A servo motor's twelve wound teeth are held, and their magnetic flux is returned, by a stack 52 mm long of the sheet to be designed here. Each tooth, at 30 degree steps, has 15 mm wide shoulders 71.5 mm from the axis and behind them a dovetail root with a 10.5 mm neck, 4 mm depth and 25 degree flanks, slid in lengthwise with epoxy; it brings 1.15 mWb. Outside lies an aluminium housing with a 164 mm bore and a 5 mm wall, which can be heated to 180 °C for assembly and must pass on 45.1 N m at 110 °C, and 2.08 million sheets are needed a year.

Flux and grip both ask for a ring without joints, so each sheet is a closed ring of 0.5 mm M400-50A, stamped in one stroke and bonded to the next by its varnish.

The outside is 164.25 mm, 0.25 over the housing's bore. Aluminium outgrows steel by 0.0019 mm per kelvin here, so 0.08 mm is left at 110 °C. The housing's wall takes up most of that and the ring the rest, which presses them together with about 1.7 MPa. With a friction of 0.12 it holds some 450 N m, and no key has to cut into the iron.

Each tooth gets a flat for its shoulders and a dovetail seat with 0.03 mm of play on every side, which the epoxy fills. The flats meet 74 mm from the axis, leaving 8.1 mm of iron between the teeth. About half a tooth's flux passes there: 0.58 mWb / (8.1 x 52 mm²) = 1.4 T. The corners between the flats are rounded by 1 mm.

The part in FreeCAD (millimetres):

```python
"""Yoke lamination. A closed ring, with a flat and a dovetail seat for each tooth."""

import math
import FreeCAD as App
import Part
from FreeCAD import Vector

STATOR_D = 164
SLOTS = 12
SHEET = 0.5
SHRINK_FIT = 0.25  # the frame goes on at 180 C; at 110 C in service 0.08 is left, which holds about ten times the peak torque
YOKE_AT = 71.5
DOVETAIL = (10.5, 4, 25)  # neck, depth, flank angle
DOVETAIL_PLAY = 0.03  # to each side; epoxy fills it


def outline(corners):
    """A face through corners (x, y, radius)."""
    points = [Vector(x, y, 0) for x, y, radius in corners]
    arcs = []
    for i, (x, y, radius) in enumerate(corners):
        corner = points[i]
        back = (points[i - 1] - corner).normalize()
        ahead = (points[(i + 1) % len(points)] - corner).normalize()
        half_angle = back.getAngle(ahead) / 2
        inset = radius / math.tan(half_angle)
        middle = (back + ahead).normalize() * (radius / math.sin(half_angle) - radius)
        arcs.append((corner + back * inset, corner + middle, corner + ahead * inset))
    edges = []
    for i, arc in enumerate(arcs):
        edges.append(Part.Arc(*arc).toShape())
        edges.append(Part.LineSegment(arc[2], arcs[(i + 1) % len(arcs)][0]).toShape())
    return Part.Face(Part.Wire(edges))


HALF_SLOT = 180 / SLOTS
SLOPE = math.tan(math.radians(HALF_SLOT))  # of the slot's middle, between two teeth


def dovetail(play=0):
    """The corners along one flank of a tooth's root, or of its seat in the yoke."""
    neck, depth, angle = DOVETAIL
    flare, half = math.tan(math.radians(angle)), neck / 2 + play / math.cos(math.radians(angle))
    return [(YOKE_AT, half, 0.3), (YOKE_AT + depth + play, half + (depth + play) * flare, 0.5)]


def both_flanks(side):
    return [(x, -y, radius) for x, y, radius in side] + side[::-1]


corners = [(YOKE_AT, -YOKE_AT * SLOPE, 1), *both_flanks(dovetail(DOVETAIL_PLAY))]
turned = []
for k in range(SLOTS):
    turn = App.Rotation(Vector(0, 0, 1), 2 * HALF_SLOT * k)
    for x, y, radius in corners:
        p = turn.multVec(Vector(x, y, 0))
        turned.append((p.x, p.y, radius))

lamination = Part.makeCylinder((STATOR_D + SHRINK_FIT) / 2, SHEET)
lamination = lamination.cut(outline(turned).extrude(Vector(0, 0, SHEET)))

result = lamination
Part.show(result)
```
